- Joins the tops of two guide rods in a robotic mower and carries the turning sleeve that sets the cutting height.
- Datum: the sleeve's axis and its top face, z = 0.
- Rods: 8 mm, at x = ±52 mm, tops at z = 10.5.
- From the sleeve rises a 15 mm journal. A cross pin through it rests on a 1 mm washer whose underside is at z = 8; end play 0.2 mm, up to the ball plunger's nose.
- The sleeve has nine dimples on an 18.5 mm radius, to be held by an M8 × 16 ball plunger at y = 18.5 with its nose at z = 0.2.
- On the same radius stands a 7.2 mm lug, 4 mm high. It must be stopped at both ends of a 300° turn.
- A sliding cup rises to z = 0 below. The housing's roof is at z = 13, with two 6 mm locating pegs at x = ±36, a hole for the journal, and a 10 mm hole at y = 18.5 for the ball plunger, whose top is at z = 16.2.
- Load: 11 N of cutter weight, plus hand force on the stops.
- Dry inside; 30,000 a year.

Everything here refers to two rods and one journal, so I put all their seats into one moulding of PA6-GF30, which stays stiff under the stops.

A 3 mm plate with a 2.4 mm rim spans the rods. Its top is at z = 8 for the washer, and the bearing boss runs down to z = 0.8. The ball plunger's nose, at z = 0.2, meets the sleeve first and sets the end play at 0.2 mm. The 15.1 mm bore gives the journal a running fit. The rod sockets are 9 mm deep and grip at 7.95 mm over 7 mm. The rim stops at z = 1.5, clear of the cup.

The ball plunger's boss does a second job. It is about 12 mm across, and the sleeve's lug meets it 30° to either side, which leaves the 300° of turn. Its thread is tapped after moulding.

Sockets and boss reach z = 12.7, so the roof keeps the bridge on its rods. Two 6.3 mm holes, flared upward, take the roof's pegs.

A plain rim would leave a slit only 0.55 mm wide and 3.5 mm deep on each side of each rod socket. Mould steel that thin would soon break, so the rim's ends are solid round the sockets, from 2 mm inboard of each rod's axis outward. The steel that still stands beside the sockets is about 2 mm wide at its thinnest. The plastic there is about 6 mm thick; a slight sink in the rim's outside does no harm.

CAD program (build123d, mm):

```python
"""Height bridge. z counts up from the ground: the sleeve's top face, the brief's z = 0, is at z = 196 here."""

import math
from build123d import *

WALL = 4
DRAFT = 1
ROOF_Z = 213
CUP_TOP = 196
ROD_X = 52
ROD_D = 8
ROD_L = 95
ROD_Z = 111.5
GUIDE_D = 14
SLEEVE_TOP = 196
JOURNAL_D = 15
DETENT_R = 18.5
DETENT_D = 8
BRIDGE = [(0, -30, 30), (61, -7.5, 7), (61, 7.5, 7), (0, 30, 30)]
END_FILL = [(ROD_X - 2, -10.3, 0), (59.8, -6.7, 6), (59.8, 6.7, 6), (ROD_X - 2, 10.3, 0)]  # its outer edges lie within the rim
BRIDGE_Z, BRIDGE_T, BRIDGE_PEG_X, BRIDGE_PEG_D, OVER_TRAVEL, SLEEVE_PLAY = 201, 3, 36, 6, 1.5, 0.8
UP = Vector(0, 0, 1)


def tan(degrees):
    return math.tan(math.radians(degrees))


def pairs(spots):
    """Each place and its mirror image."""
    return [(side * x, *rest) for x, *rest in spots for side in (1, -1)]


def both(half):
    """A whole outline from its +x half."""
    return [*half, *((-x, *rest) for x, *rest in half[::-1] if x)]


def moved(a, b, c, by):
    """The corner b (x, y, radius) between a and c, moved to the right of its way."""
    u, v = (Vector(q[0] - p[0], q[1] - p[1]).normalized() for p, q in ((a, b), (b, c)))
    p = Vector(*b[:2]) + (u + v).cross(UP) * (by / (1 + u.dot(v)))
    return p.X, p.Y, b[2] and max(b[2] + by * math.copysign(1, u.cross(v).Z), 0.3)


def grown(corners, by):
    """An outline, given anticlockwise, moved outward."""
    return [moved(a, b, c, by) for a, b, c in zip(corners[-1:] + corners[:-1], corners, corners[1:] + corners[:1])]


def outline(corners, z=0.0):
    """The wire through corners (x, y, radius)."""
    edges, turns = [], []
    for a, b, c in zip(corners[-1:] + corners[:-1], corners, corners[1:] + corners[:1]):
        p = Vector(*b[:2], z)
        u, v = ((Vector(*q[:2], z) - p).normalized() for q in (a, c))
        r, half = b[2] if len(b) > 2 else 0, math.radians(u.get_angle(v)) / 2
        turns.append((p + u * (r / math.tan(half)), p + (u + v).normalized() * (r / math.sin(half) - r), p + v * (r / math.tan(half))) if r else (p,))
    for turn, following in zip(turns, turns[1:] + turns[:1]):
        edges += [Edge.make_three_point_arc(*turn)] if len(turn) == 3 else []
        edges.append(Edge.make_line(turn[-1], following[0]))
    return Wire(edges)


def slab(corners, z0, z1, grow=0.0, draft=DRAFT):
    """An outline at z0, drawn to z1 and narrowing on the way."""
    if not draft:
        return Solid.extrude(Face(outline(grown(corners, grow), z0)), (0, 0, z1 - z0))
    return Solid.make_loft([outline(grown(corners, grow), z0), outline(grown(corners, grow - abs(z1 - z0) * tan(draft)), z1)], ruled=True)


def frame(corners, z0, z1, inner, outer, draft=DRAFT):
    """A wall between two offsets of an outline, thinning toward z1."""
    return slab(corners, z0, z1, outer, draft).cut(slab(corners, z0, z1, inner, -draft))


def peg(d, z0, z1, at=(0, 0), draft=DRAFT):
    """A round boss, pin or hole, d across at z0 and narrowing toward z1."""
    base, length = Plane((*at, z0), x_dir=(1, 0, 0), z_dir=(0, 0, z1 - z0)), abs(z1 - z0)
    return Solid.make_cone(d / 2, d / 2 - length * tan(draft), length, base) if draft else Solid.make_cylinder(d / 2, length, base)


def rod(d, z0, z1, at=(0, 0)):
    return peg(d, z0, z1, at, 0)


def profile(corners):
    """A half section (r, z, radius), to be revolved about z."""
    return Plane.XZ * Face(outline(corners))


def turned(corners):
    return Solid.revolve(profile(corners), 360, Axis.Z)


def rod_seat(floor, mouth, d):
    """A seat that grips over a short land at its floor, with a lead-in."""
    lead = math.copysign(0.8, mouth - floor)
    land = floor + math.copysign(min(7, abs(mouth - floor) - 1), lead)
    wide = d / 2 + abs(mouth - lead - land) * tan(2)
    return turned([(0, floor), (d / 2, floor), (d / 2, land), (wide, mouth - lead), (wide + 0.5, mouth), (0, mouth)])


top, foot, socket_top = BRIDGE_Z + BRIDGE_T, CUP_TOP + OVER_TRAVEL, ROOF_Z - WALL - 0.3
detent, rods, boss_end = (0, DETENT_R), pairs([(ROD_X, 0)]), SLEEVE_TOP + SLEEVE_PLAY
with BuildPart() as bridge:
    add([slab(both(BRIDGE), top, BRIDGE_Z), frame(both(BRIDGE), BRIDGE_Z, foot, -2.4, -BRIDGE_T * tan(DRAFT))])
    add([peg(GUIDE_D + 0.5, top, end, at) for at in rods for end in (foot, socket_top)])
    # solid between the rod sockets and the rim, where mould steel would be too thin
    add([Rot(Z=turn) * slab(END_FILL, BRIDGE_Z, foot) for turn in (0, 180)])
    # the sleeve's bearing, and the detent's boss, which is also the stop for the sleeve's lug
    add([peg(JOURNAL_D + 6, BRIDGE_Z, boss_end), peg(12.1, BRIDGE_Z, boss_end, detent), peg(14.5, top, socket_top, detent)])
    holes = [Pos(*at) * rod_seat(ROD_Z + ROD_L, foot, ROD_D - 0.05) for at in rods] + [rod_seat(top, boss_end, JOURNAL_D + 0.1)]
    holes += [peg(BRIDGE_PEG_D + 0.3, BRIDGE_Z, top, at, -5) for at in pairs([(BRIDGE_PEG_X, 0)])]
    add(holes + [rod(DETENT_D, boss_end, socket_top, detent)], mode=Mode.SUBTRACT)

result = bridge.part
```
